- The visible eye of a friendly robot: it should look dark when off and let red display light through when on.
- It fills an oval opening of 70.3 × 40.3 mm in a face shaped as a ball of 121 mm radius.
- Its edge must lie flush with the face all round, so that a cloth doesn't catch.
- Behind it, a 2 mm wide ledge follows the opening's edge and supports it. The ledge is shaped to suit the lens.
- The display stands at 109 mm from the ball's centre.
- Exposure: wiping with damp cloths, fingers, indoor light.
- Numbers: 200 a year.

Smoked acrylic hides the display when it is dark and passes its red light. Sheet of 2 mm is stiff enough over a 70 mm span that carries no load.

The hard part is the flush edge on a ball. A flat lens would miss the face by 3.5 mm between the ends of its long and short axes. A true ball segment would need a forming mould. A single bend is enough: across the width, a radius of 177 mm brings the oval's edge onto the 121 mm ball all the way round. The middle then lies 1.7 mm below the ball's curve, which doesn't show as a step.

So the oval, 70 × 40 mm, is laser cut from flat sheet and bent hot over a simple cylindrical form. The opening leaves at least 0.1 mm round it for glue. The lens's rear face stays more than 8 mm in front of the display at the middle.

The model, in CadQuery:

```python
"""Eye lens. The origin is the middle of its front face, 119.3 mm from the ball's centre; z points outward and x along the oval's length."""

import cadquery as cq

EYE = (35, 20)
LENS_T = 2
LENS_BEND = 177

t = LENS_T
radius = LENS_BEND

sheet = (
    cq.Workplane("XY", origin=(0, 0, -10 - t))
    .ellipse(EYE[0] * (1 - 10 / radius), EYE[1])
    .workplane(offset=20)
    .ellipse(EYE[0] * (1 + 10 / radius), EYE[1])
    .loft(ruled=True)
)
bend = (
    cq.Workplane("XZ")
    .center(0, -radius)
    .circle(radius)
    .circle(radius - t)
    .extrude(radius, both=True)
)

result = sheet.intersect(bend)
```
